- Fills a shallow sheet-steel guard on a carrier's body corner, so that the guard keeps its shape when it is tightened or knocked.
- Datum: inner face of the guard's short upright edge, at mid-height.
- The guard's front and the body's wall are 8 mm apart. The room between them is at least 107 mm long and reaches 31 mm above and below mid-height.
- Two M4 studs on the guard cross this room to the body's wall, 21.8 and 86.8 mm from the datum.
- The upright edge has two holes for 2.2 × 6.5 mm tapping screws, 19 mm above and below the middle and halfway across the gap. The sheet there is 1.2 mm thick; its bend to the front has a 1.6 mm inside radius.
- 160 a year, for left and right corners alike. Indoor use.

The gap sets the thickness: 8 mm, so the nuts on the studs press guard, block and wall together and can't pull the thin front in. Acetal comes as 8 mm sheet, takes small tapping screws well and doesn't rust behind the paint.

The outline is a plain 102 × 50 mm rectangle, laser-cut. It backs most of the guard but stays clear of its top and far end, so it never has to be fitted there. Two 6 mm holes pass the 4 mm studs with enough play for both to line up.

The end against the guard's upright edge has two pilot holes, 1.7 mm in diameter and 7 mm deep. The screws enter 5.3 mm. One edge of that end has a 2 mm chamfer, because a square corner would ride on the sheet's bend and hold the block off. The chamfer has to be larger than the bend's 1.6 mm radius: at 1.2 mm, with the block flat against the front, its end would stand up to 0.4 mm off the upright edge.

The holes lie symmetrically about mid-height, so the same block, turned half round with its chamfer still to the front, serves the other corner.

The part in OpenSCAD (millimetres):

```openscad
// Guard block. Its end at x = 0 lies against the guard's short upright edge, with a chamfer for the bend.
// It is drawn lying down: y is the height from the guard's middle, and z runs from the body's wall to the guard's front.

$fn = 96;
eps = 0.01;

THIN = 1.21;
GUARD_X = 152;
GUARD_BLOCK = [102, 50, 8];
GUARD_STUD_X = [175, 240];
GUARD_CHAMFER = 2;  // the chamfer clears the bend's 1.6 inside radius
GUARD_SCREW_Z = [-19, 19];
GUARD_PILOT = [1.7, 7];  // diameter, depth

// Holes along z, right through.
module through(points, diameter) {
    for (p = points)
        translate([p[0], p[1], -eps])
            cylinder(d = diameter, h = GUARD_BLOCK[2] + 2 * eps);
}

module guard_pilots() {
    for (y = GUARD_SCREW_Z)
        translate([-eps, y, GUARD_BLOCK[2] / 2])
            rotate([0, 90, 0])
                cylinder(d = GUARD_PILOT[0], h = GUARD_PILOT[1] + eps);
}

module block() {
    difference() {
        rotate([90, 0, 0])
            linear_extrude(height = GUARD_BLOCK[1], center = true)
                polygon([
                    [0, 0],
                    [GUARD_BLOCK[0], 0],
                    [GUARD_BLOCK[0], GUARD_BLOCK[2]],
                    [GUARD_CHAMFER, GUARD_BLOCK[2]],
                    [0, GUARD_BLOCK[2] - GUARD_CHAMFER]
                ]);
        through([for (x = GUARD_STUD_X) [x - GUARD_X - THIN, 0]], 6);
        guard_pilots();
    }
}

block();
```
